- Purpose: the toothed ring of a 50:1 worm wheel, 30,000 a year.
- Datum: wheel axis and mid-plane, mm.
- Worm: axis 40 away at right angles; hardened and polished steel; one right-hand thread, axial pitch 3.937, 20° flanks. Crest radius 9.42, core radius 6.61; thread and gap are equal at radius 8.17.
- Wanted backlash: 0.12.
- Hub: cast iron, with a crown of 25 radius, 7 wide, centred. Eight notches of 3 radius are spaced round its edge. Beside the crown the hub's radius is 18.
- Room: a round chamber 68 across.
- Tooth load: 1,280 N along the worm's axis, 465 N radial, 150 N sideways; 40 N m to the hub.
- Runs at 28 rpm, dipping in synthetic gear oil, and slides on the worm all the time.

Constant sliding on hard steel calls for tin bronze. I pour CuSn12 round the hub's crown in a sand mould with a ring of chills, because fast freezing gives a finer, harder bronze. The rim is then turned, and its 50 teeth are hobbed with a hob that matches the worm, both located from the hub's ground journals.

At 12 wide the ring overlaps the 7 mm crown by 2.5 on each side and reaches down to a radius of 20.5, so it cannot creep sideways. Bronze in the eight notches carries the torque: 40,000 / 23.5 = 1,700 N, about 210 N each.

The outside is 67 across. A throat of 6.92 radius wraps the teeth round the worm and clears its core by 0.3. The flanks follow the worm's thread across the full width, so contact is a line and not a point. The roots are round and run 0.2 past the worm's crest before they curve. About 5 mm of bronze remains between them and the crown.

The model, in build123d:

```python
"""Wheel rim. Throated teeth, which touch the worm along lines across their whole width."""

from math import atan2, cos, degrees, hypot, pi, radians, sin, sqrt, tan
from build123d import *

DRAFT = 1.5
BLEND = 0.8
SLOPE = tan(radians(DRAFT))
LEAD_IN = 0.5
CENTRES = 40
HUB_END = 39
OUT_BEARING = (30, 55, 13)
MODULE, TEETH, PRESSURE, BACKLASH = 1.25, 50, 20, 0.12
SHIFT = 0.4  # profile shift, which thickens the roots of the bronze teeth
LEAD_ANGLE = 4.13  # at the pitch point; self-locking at rest, but not under vibration
LEAD = pi * MODULE / cos(radians(LEAD_ANGLE))
WHEEL_R = TEETH * LEAD / (2 * pi)
WORM_R = CENTRES - WHEEL_R - SHIFT * MODULE
FLANK_RUN_ON = 0.2
RIM_W, RIM_R, RIM_BORE = 12, 33.5, 41
THROAT_R = WORM_R - MODULE  # the teeth wrap round the worm
CROWN_R, CROWN_W, CROWN_NOTCHES, NOTCH_R = 25, 7, 8, 3
HUB_STOCK = 2
FROM_BASE = (Align.CENTER, Align.CENTER, Align.MIN)


def polar(r, angle):
    return r * cos(radians(angle)), r * sin(radians(angle))


def turned(outline, axis=Plane.XY):
    """The solid that an outline of (radius, height) sweeps about a plane's normal; a third number rounds that corner."""
    with BuildPart() as body:
        with BuildSketch(Plane.XZ) as section:
            Polygon(*[corner[:2] for corner in outline], align=None)
            for r, z, radius in (corner for corner in outline if len(corner) == 3):
                fillet(section.vertices().sort_by_distance((r, z))[0], radius)
        revolve(axis=Axis.Z)
    return axis * body.part


def ring(bore, outside, width, at=0, axis=Plane.XY):
    return turned([(bore / 2, at), (outside / 2, at), (outside / 2, at + width), (bore / 2, at + width)], axis)


def drafted(sketch, plane, height, angle=DRAFT, blend=0):
    """A sketch raised from a plane, narrowing as it rises, its far edges rounded."""
    with BuildPart() as body:
        for face in sketch.faces():
            with BuildPart() as one:
                extrude(face, height, dir=(0, 0, 1))
                draft(one.faces().sort_by(Axis.Z)[1:-1], Plane.XY, angle)
                if blend:
                    fillet(one.edges().group_by(Axis.Z)[-1], blend)
    return plane * body.part


def hub_casting():
    """A double cone with a notched crown that the rim is cast round."""
    r, end = OUT_BEARING[0] / 2 + HUB_STOCK, HUB_END + HUB_STOCK
    with BuildSketch() as crown:
        Circle(CROWN_R)
        with PolarLocations(CROWN_R, CROWN_NOTCHES):
            Circle(NOTCH_R, mode=Mode.SUBTRACT)
        fillet(crown.vertices(), 1.5)
    with BuildPart() as casting:
        add(drafted(crown.sketch, Plane.XY, CROWN_W / 2, 2 * DRAFT, BLEND))
        Cone(r + end * SLOPE, r, end, align=FROM_BASE)
        fillet(casting.edges().filter_by_position(Axis.Z, CROWN_W / 2 - 0.1, CROWN_W / 2 + 0.1).sort_by(SortBy.LENGTH)[-1], 2)
        mirror(about=Plane.XY)
    return casting.part


def tooth_gap(z):
    """The gap at z from the wheel's middle, where the worm's section rolls on the pitch circle as a rack."""
    screw, slope = LEAD / (2 * pi), tan(radians(PRESSURE))

    def flank(side, depth):  # depth: from the worm's axis toward the wheel's
        r, x = hypot(depth, z), CENTRES - depth
        on_rack = side * ((LEAD / 2 + BACKLASH) / 2 - (r - WORM_R) * slope) + screw * atan2(z, depth)
        y = (WHEEL_R - x) / (side * slope * depth / r + screw * z / r ** 2)  # it touches when its normal meets the pitch point
        return polar(hypot(x, y), degrees(atan2(y, x) + (on_rack - y) / WHEEL_R))

    root, tip = sqrt((WORM_R + MODULE + FLANK_RUN_ON) ** 2 - z ** 2), CENTRES - RIM_R - 0.1
    left, right = ([flank(side, tip + (root - tip) * k / 3) for k in range(4)] for side in (1, -1))
    with BuildSketch(Plane.XY.offset(z)) as gap:
        with BuildLine():
            first = Spline(left)
            TangentArc(left[-1], right[-1], tangent=first % 1)
            Spline(right[::-1])
            Line(right[0], left[0])
        make_face()
    return gap.sketch.face()


with BuildPart() as gap:
    loft([tooth_gap((RIM_W + 0.2) * k / 8) for k in range(-4, 5)])
with BuildPart() as rim:
    add(ring(RIM_BORE, 2 * RIM_R, RIM_W, -RIM_W / 2))
    chamfer(rim.edges().filter_by(GeomType.CIRCLE).group_by(SortBy.RADIUS)[-1], LEAD_IN)
    Torus(CENTRES, THROAT_R, mode=Mode.SUBTRACT)
    add(hub_casting(), mode=Mode.SUBTRACT)
    with PolarLocations(0, TEETH, 180 / TEETH):
        add(gap.part, mode=Mode.SUBTRACT)

result = rim.part
```
